- One of two supports for a loose shelf in a workbench cupboard, left and right.
- It is fixed to the sides of a front and a rear upright. Each has a hole for a 4 mm rivet; the holes are 480 mm apart, and the welded frame may put that out by 1 mm either way.
- Datum: midway between those holes. The shelf's underside lies 15 mm above them.
- The shelf is 496 mm wide in a 500 mm bay and can slide sideways. Its front and rear edges are folded down, 505.6 mm apart inside, and must hang past the support's ends.
- Load: 320 N spread along the support, when everything stands at one side of the shelf.
- Damp garage.
- 3,000 a year.

This is a plain angle in 1.2 mm DC01, laser cut, folded once and powder coated. The upright leg is 30 mm high and does the carrying: 320 N x 480 mm / 8 over about 270 mm³ is 71 MPa.

The top leg is 20 mm wide. If the shelf slides right across, 4 mm opens on one side and 16 mm still bears.

At 500 mm long, the angle leaves nearly 3 mm at each end inside the shelf's folded edges. Those edges then keep the shelf from sliding out.

One rivet hole is round, 4.3 mm, and fixes the position. The other is a slot with 4 mm of travel, which takes up the frame's error. Both sit at mid-height, where the rivet head stays well below the shelf. Turned round, the same piece fits the other side.

The model, in CadQuery:

```python
"""Ledge."""

import cadquery as cq

T = 1.2
RIVET_HOLE = 4.3
SLOT = 4
LEDGE_W = 20
LEDGE_H = 30
LEDGE_L, LEDGE_HOLES = 500, (-240, 240)


def folded(plane, corners, width, t=T):
    """A strip of sheet, bent at its corner."""
    return (
        cq.Workplane(plane)
        .polyline(corners)
        .close()
        .extrude(width / 2, both=True)
        .faces("<X").edges(">Z").fillet(2 * t)
        .edges(cq.selectors.NearestToPointSelector((t, 0, LEDGE_H / 2 - t)))
        .fillet(t)
    )


def hole_and_slot(front, rear):
    """For the ledge's two rivets."""
    return (
        cq.Workplane("YZ")
        .center(front, 0)
        .circle(RIVET_HOLE / 2)
        .center(rear - front, 0)
        .slot2D(SLOT + RIVET_HOLE, RIVET_HOLE)
        .extrude(T)
    )


ledge = folded(
    "XZ",
    [
        (0, -LEDGE_H / 2),
        (T, -LEDGE_H / 2),
        (T, LEDGE_H / 2 - T),
        (LEDGE_W, LEDGE_H / 2 - T),
        (LEDGE_W, LEDGE_H / 2),
        (0, LEDGE_H / 2),
    ],
    LEDGE_L,
).cut(hole_and_slot(*LEDGE_HOLES))

result = ledge
```
